Datum: x back from a plane 0.15 ahead of the nose's face, y from the centreline, z from the heat-sink face; mm.
- Label-side shell half of a plug-in optical module; meets the other half at z 3.
- Cage: takes a module 18.35 wide, face z 8.5, latch shoulders x 38.2; 125 N pull.
- Port moulding: 14.4 wide, top z 8.1; lugs 15.7 x 3, x 10.7–11.9, centre z 4.7. Gasket wall x 13.2. Plug's sleeve: room 12.8 x 8, centre z 4.7, to x 5.2.
- Ferrule collar and clip: 7 x 3, x 16.4–18.65; 12 N rearward.
- Board: back z 6.25; 6.9 wide from x 21.2, 12.7 from 28.5, 16.4 from 54.3.
- Optics pad: roof z 7.65; 0.8 W.
- Host's connector: takes the board's rear end; needs the room behind x 63.7 free up to z 7.7.
- Release slide: 0.4 strip outside, z 1.9–7, travel 1.7; stop tabs x 6.4; end lugs x 36–37.5, up to z 7.5; ramp tips to x 40.2, z 3.25–5.25; bridge over the nose, x 2.9–6.85, underside z 9.55. Handle cams push at x 2.8.
- Springs: diameter 1.6, y ±7.15, z 2.1, x 14.6–23.1.
- M1.6 screws: x 59.25, y ±7.45, heads here; x 14.9, y ±4.75, threads here.
- Label 31.1 x 16.4.
- 0–70 °C; shielding; 100,000 yearly.

Nearly everything locates in this half, so it is a deep trough, open at z = 3, that can be loaded from one side. Hot-chamber zinc suits the volume and the thin sections: the roof is 0.85 mm, and 0.65 mm under the label recess. Nickel plating keeps the joint conducting.

The inside has 2 degrees of draft, but the port's lugs and the ferrule's collar get square seats, because a sloping face would tilt them under load. A step in the trough leaves ledges under the board's edges, about 0.6 mm wide along its narrow part.

The latch tracks and shoulders open towards the seam, so the two halves of the die form them without slides. Each shoulder stands above a pocket for the slide's ramp tip, so the 125 N pull goes into the casting. Small cradles hold the springs, and their outer walls also stop the slide at 1.7 mm. The nose screws thread into 1.45 mm cored holes. Tapered studs on the nose add cooling surface and release from the die.

The model, in FreeCAD:

```python
"""Cover. The label half: a deep trough that takes port, board, slide and springs before the base closes it."""

import math

import FreeCAD as App
import Part
from FreeCAD import Vector

SIDE, HEIGHT, TIP = 18.35 / 2, 8.5, 72
STOP_X = TIP - 4.2
SHOULDER = STOP_X - 29.6
CARD_T = 1
CARD_Z = 5.25
SEAM, FRONT, NOSE_END, REAR, EDGE_R = 3, 0.15, 19.2, 63.7, 0.2
DRAFT, FACE_LEAN, CORNER_R, FLOOR_R = 2, 0.1, 0.5, 0.3
CAM_WALL = 2.8
MOUTH_SIDE = 8
NOSE_TOP = 9.4
RIB_X, RIB_END = 7.2, 8.45
STUD_PITCH, STUD_FOOT, STUD_TIP, STUD_ROWS = 2, 1.15, 0.65, 9
STUD_XS = [10.1 + i * STUD_PITCH for i in range(5)]
STUD_FLOOR = 8.85
STUD_TOP = 10
FIN_TOP = -1.6
TONGUE_END, TONGUE_HALF, TONGUE_Z, TONGUE_R = 69.8, 6.85, 7.7, 0.8
LABEL_X = 22.6
LABEL_END = 53.7
LABEL_HALF = 8.2
LABEL_R = 1.5
LABEL_RIM = 0.35
LABEL_SINK = 0.2
SCREW_X = 59.25
SCREW_Y = 7.45
SCREW_D = 1.6
SCREW_HEAD = 2.5
SCREW_RIM = 0.2
SCREW_Z = 8.4
SCREWS = [(SCREW_X, -SCREW_Y), (SCREW_X, SCREW_Y)]
NOSE_SCREW_X, NOSE_SCREW_Y, NOSE_SCREW_Z, NOSE_SCREW_L, PILOT_D, PILOT_DRAFT = 14.9, 4.75, 0.3, 6, 1.45, 0.75
NOSE_SCREWS = [(NOSE_SCREW_X, -NOSE_SCREW_Y), (NOSE_SCREW_X, NOSE_SCREW_Y)]
ROOF = 7.65
CHANNEL_X = 19.8
CHANNEL_HALF = 3.7
BAY_X = 28
BAY_STEP = 53.7
BAY_END = 62.7
BAY_NARROW = 6.55
BAY_WIDE = 8.45
BOSS = 1.5
LEDGE_Y = 5.85
CLAMP_Y = 7
LANE_RELIEF = 0.3
PLAY = 0.1
SLIDE_T = 0.4
STROKE = 1.4
TRAVEL = STROKE + 0.3
TRACK = SIDE - SLIDE_T - PLAY  # the face that the slide runs on
ARM_LOW = 1.9
ARM_HIGH = 7
ARM_KNEE = 30
ARM_END = 37.5
KEEP_X, KEEP_TOP, KEEP_GROOVE = 36, 7.5, (7.5, 8.65)  # a lug on each arm's end runs behind the cover's lip
RAMP_ROOT = 37.9
RAMP_Z = 4.25
POCKET_Y = 7.7
POCKET_END = 40.8
LEAD_OUT, LEAD_DEPTH = 0.4, 0.25  # the shoulders' chamfer sheds a flap that the ramp leaves short of flush
PIVOT_Z = 4.3
STOP_TAB_X = 6.4
SPRING_TAB_X = 23.1
SPRING_D = 1.6
SPRING_L = 8.5
SPRING_Y = 7.15
CRADLE_HALF, CRADLE_SEAT, CRADLE_RIB, CRADLE_RIB_X, CRADLE_Z = SPRING_D / 2 + 0.07, 0.8, 0.7, 16.6, 1.85
SPRING_X = SPRING_TAB_X - SPRING_L
AXIS_Z = 4.7
SLEEVE_H = 8
CATCH_X = 2.1
ROOT_X = 10.7
SOCKET_END = 11.9
SOCKET_HALF = 7.2
SOCKET_HIGH = 3.4
LUG_HALF = 7.85
LUG_H = 3
FERRULE_X = CATCH_X + 8.3
FERRULE_L = 8
FERRULE_W = 6.4
FERRULE_H = 2.5
COLLAR_L = 2
COLLAR_W = 7
COLLAR_H = 3
FERRULE_END = FERRULE_X + FERRULE_L
PIN_PITCH = 4.6
KEEPER_T = 0.25
BULKHEAD_X = 13.2
PORT_HALF = 7.4
BENCH = CARD_Z + CARD_T


def span(x0, x1, half, y=0, r=0):
    """The corners of a rectangle from x0 to x1."""
    return [(x0, y - half, r), (x1, y - half, r), (x1, y + half, r), (x0, y + half, r)]


def both_sides(points):
    """A half outline and its mirror image about the sketch's x."""
    return [(x, -y, *r) for x, y, *r in points] + points[::-1]


def both_ends(points):
    """A half outline and its mirror image about the sketch's y."""
    return points + [(-x, y, *r) for x, y, *r in points[::-1]]


def outline(points, z, inset=0):
    """A closed polygon; a third number rounds that corner. An inset needs anticlockwise points."""
    vertices = [Vector(p[0], p[1], z) for p in points]
    corners = []
    for i, point in enumerate(points):
        p = vertices[i]
        u = (p - vertices[i - 1]).normalize()
        v = (vertices[(i + 1) % len(vertices)] - p).normalize()
        turn = math.atan2(u.x * v.y - u.y * v.x, u.dot(v))
        p = p + (v - u) * (inset / math.sin(turn))
        if any(point[2:]):
            r = point[2] - math.copysign(inset, turn)
            reach = r * math.tan(abs(turn) / 2)
            middle = p + (v - u).normalize() * (r / math.cos(turn / 2) - r)
            corners.append((p - u * reach, middle, p + v * reach))
        else:
            corners.append((p,))
    edges = []
    for i, corner in enumerate(corners):
        edges.append(Part.LineSegment(corners[i - 1][-1], corner[0]).toShape())
        if len(corner) == 3:
            edges.append(Part.Arc(*corner).toShape())
    return Part.Wire(edges)


def fillet_top(body, r):
    """Rounds the edges of the top face."""
    top = body.BoundBox.ZMax
    return body.makeFillet(r, [e for e in body.Edges if e.BoundBox.ZMin > top - 0.01])


def prism(z, points, depth, taper=0, end_r=0):
    """A boss or pocket from height z, which narrows by its draft away from there."""
    if taper:
        inset = abs(depth) * math.tan(math.radians(taper))
        body = Part.makeLoft([outline(points, z), outline(points, z + depth, inset)], True, True)
    else:
        body = Part.Face(outline(points, z)).extrude(Vector(0, 0, depth))
    if end_r:
        body = fillet_top(body, end_r)
    return body


def extrude_polygon(vertices, direction):
    """A straight extrusion of a closed polygon."""
    return Part.Face(Part.makePolygon(vertices + vertices[:1])).extrude(direction)


def studs(xs, floor, top):
    """The side view of rows of studs."""
    return [p for x in xs for p in ((x - STUD_FOOT / 2, floor), (x - STUD_TIP / 2, top), (x + STUD_TIP / 2, top), (x + STUD_FOOT / 2, floor))]


def cut_stud_grooves(body, x, floor, top):
    """Lengthwise grooves part the rows into studs."""
    profile = both_ends([((STUD_PITCH - STUD_FOOT) / 2, floor), ((STUD_PITCH - STUD_TIP) / 2, top)])
    for i in range(STUD_ROWS - 1):
        y = (i - (STUD_ROWS - 2) / 2) * STUD_PITCH
        body = body.cut(extrude_polygon([Vector(x, y + dy, z) for dy, z in profile], Vector(NOSE_END - x, 0, 0)))
    return body


def cut_sides(body, points, low, high):
    """The same recess in both sides of the body."""
    for side in (-1, 1):
        body = body.cut(prism(low, [(x, side * y, *r) for x, y, *r in points], high - low))
    return body


def cut_latch_tracks(body):
    """Room for bail and slide; the deep end of each arm's recess is the pocket for the cage's flap."""
    out = SIDE + 1
    body = cut_sides(body, [(-1, MOUTH_SIDE), (CAM_WALL, MOUTH_SIDE), (CAM_WALL, TRACK), (RIB_X, TRACK), (RIB_X, out), (-1, out)], FIN_TOP, STUD_TOP)
    body = cut_sides(body, [(RIB_X, TRACK), (ARM_KNEE - TRAVEL, TRACK), (RAMP_ROOT - TRAVEL, POCKET_Y), (SHOULDER, POCKET_Y), (SHOULDER, SIDE - LEAD_DEPTH),
                            (SHOULDER + LEAD_OUT, SIDE), (SHOULDER + LEAD_OUT, out), (RIB_X, out)], ARM_LOW - PLAY, ARM_HIGH + PLAY)
    return cut_sides(body, [(SHOULDER, POCKET_Y), (POCKET_END, POCKET_Y), (POCKET_END, out), (SHOULDER, out)], SEAM, 2 * RAMP_Z - SEAM)


def seat(x0, x1, half, top):
    """A square seat in the cover's core, with a lead-in from the seam."""
    lead, mouth = 0.3, SEAM + 0.6
    points = [(x0 - lead, SEAM), (x1 + lead, SEAM), (x1, mouth), (x1, top), (x0, top), (x0, mouth)]
    return extrude_polygon([Vector(x, -half, z) for x, z in points], Vector(0, 2 * half, 0))


def pilots(points, depth):
    """Core pins from the seam, for screws that form their own thread."""
    tip_r = PILOT_D / 2 - depth * math.tan(math.radians(PILOT_DRAFT))
    return Part.makeCompound([Part.makeCone(PILOT_D / 2, tip_r, depth, Vector(x, y, SEAM)) for x, y in points])


def cut_screw_seats(body, z, points):
    """Countersinks whose screws lie with their tops at height z."""
    down = Vector(0, 0, -1)
    for x, y in points:
        rim = Vector(x, y, z - SCREW_RIM)
        body = body.cut(Part.makeCylinder(SCREW_HEAD / 2 + PLAY / 2, 2, rim))
        body = body.cut(Part.makeCylinder((SCREW_D + 0.2) / 2, HEIGHT, rim, down))
        body = body.cut(Part.makeCone(SCREW_HEAD / 2, 0, SCREW_HEAD / 2, rim, down))
    return body


def cover_pockets():
    """The inside of the cover."""
    r, boss_y, collar_x = CORNER_R, SCREW_Y - BOSS, FERRULE_END - COLLAR_L
    bay = [(BAY_X, BAY_NARROW, r), (BAY_STEP, BAY_NARROW, r), (BAY_STEP, BAY_WIDE, r), (SCREW_X - BOSS, BAY_WIDE, r), (SCREW_X - BOSS, boss_y, r),
           (SCREW_X + BOSS, boss_y, r), (SCREW_X + BOSS, BAY_WIDE, r), (REAR + 1, BAY_WIDE)]
    pockets = pilots(NOSE_SCREWS, NOSE_SCREW_Z + NOSE_SCREW_L + 0.6 - SEAM)
    for points, top in [
        (span(-1, RIB_X, PORT_HALF), AXIS_Z + SLEEVE_H / 2),  # plug's sleeve
        (span(-1, BULKHEAD_X, PORT_HALF), AXIS_Z + SOCKET_HIGH + PLAY / 2),  # receptacle and gasket
        (span(SOCKET_END, FERRULE_END, FERRULE_W / 2 + 0.2), AXIS_Z + FERRULE_H / 2 + PLAY),  # ferrule
        (span(FERRULE_END - 1, CHANNEL_X + 1, PIN_PITCH / 2 + 0.55), AXIS_Z + 1),  # fibres and pin heads
        (both_sides(bay), BENCH),  # board
        (span(SCREW_X + BOSS + 1, REAR + 1, CLAMP_Y), BENCH + LANE_RELIEF),
        (span(REAR - 0.15, TIP + 10, SIDE + 1), TONGUE_Z),  # host's connector
        *[(span(KEEP_X - TRAVEL - 0.4, ARM_END + 0.4, (KEEP_GROOVE[1] - KEEP_GROOVE[0]) / 2, y=s * sum(KEEP_GROOVE) / 2), KEEP_TOP + 0.15) for s in (-1, 1)],  # the arms' lugs
    ]:
        pockets = pockets.fuse(prism(SEAM, points, top - SEAM, DRAFT, end_r=FLOOR_R if top >= ROOF and top != TONGUE_Z else 0))
    channel = prism(SEAM, span(CHANNEL_X, BAY_X + 1, CHANNEL_HALF, r=r), ROOF - SEAM, DRAFT)
    well = prism(SEAM, span(BAY_X, BAY_END, LEDGE_Y, r=r), ROOF - SEAM, DRAFT)
    pockets = pockets.fuse(fillet_top(channel.fuse(well).removeSplitter(), FLOOR_R))  # leaves the ledges that the board lies on
    pockets = pockets.fuse(seat(ROOT_X, SOCKET_END + PLAY, LUG_HALF + 0.15, AXIS_Z + LUG_H / 2 + PLAY))  # the gasket holds the receptacle's lugs on its front face
    pockets = pockets.fuse(seat(SOCKET_END, BULKHEAD_X - 0.05, PORT_HALF - 0.05, SEAM + 1))  # leads the gasket in
    pockets = pockets.fuse(seat(collar_x - PLAY / 2, FERRULE_END + KEEPER_T, COLLAR_W / 2 + PLAY, AXIS_Z + COLLAR_H / 2 + PLAY))  # the plug holds the keeper on its rear face
    return pockets.removeSplitter()


stop_x, slot_end, ease = STOP_TAB_X - TRAVEL, STOP_TAB_X + SLIDE_T + 0.3, SLIDE_T - PLAY
front, end, inner, outer = SPRING_X - CRADLE_SEAT, SPRING_TAB_X - TRAVEL, SPRING_Y - CRADLE_HALF, SPRING_Y + CRADLE_HALF
side_view = [(FRONT, SEAM), (FRONT + FACE_LEAN, NOSE_TOP - 0.15), (FRONT + 0.7, NOSE_TOP), (RIB_X, NOSE_TOP), (RIB_X, STUD_TOP), (RIB_END, STUD_TOP), (RIB_END + 0.25, STUD_FLOOR),
             *studs(STUD_XS, STUD_FLOOR, STUD_TOP)[:-1], (NOSE_END, HEIGHT), (TONGUE_END, HEIGHT), (TONGUE_END, SEAM)]
body = extrude_polygon([Vector(x, -SIDE, z) for x, z in side_view], Vector(0, 2 * SIDE, 0))
body = cut_latch_tracks(body).removeSplitter()
top_edges = [e for e in body.Edges if e.BoundBox.ZMin > HEIGHT - 0.01 and e.BoundBox.YLength < 0.01 and e.BoundBox.ZLength < 0.01]
body = body.makeFillet(EDGE_R, top_edges)
body = cut_stud_grooves(body, RIB_END + 0.5, STUD_FLOOR, STUD_TOP)
body = body.cut(cover_pockets())
body = cut_sides(body, span(REAR, TIP, 3, y=TONGUE_HALF + 3, r=TONGUE_R), TONGUE_Z - 1, HEIGHT)
body = body.cut(prism(HEIGHT, span(LABEL_X - LABEL_RIM, LABEL_END + LABEL_RIM, LABEL_HALF + LABEL_RIM, r=LABEL_R + LABEL_RIM), -LABEL_SINK, 20))
body = cut_sides(body, [(stop_x - ease, TRACK), (stop_x, TRACK - ease), (stop_x, SOCKET_HALF), (slot_end, SOCKET_HALF), (slot_end, TRACK)], SEAM, PIVOT_Z + 0.9)  # the slide's stops
for s in (-1, 1):  # the spring's cradle, whose outer wall takes the pull of the slide's tab edge-on
    for x0, x1, y0, y1 in [
        (front, SPRING_X, inner, TRACK),
        (front, end, outer, TRACK),
        (CRADLE_RIB_X, end, inner - CRADLE_RIB, inner),
    ]:
        body = body.fuse(prism(SEAM, span(x0, x1, (y1 - y0) / 2, y=s * (y0 + y1) / 2), CRADLE_Z - SEAM, DRAFT / 2))
body = cut_screw_seats(body, SCREW_Z, SCREWS)

result = body.removeSplitter()
Part.show(result)
```
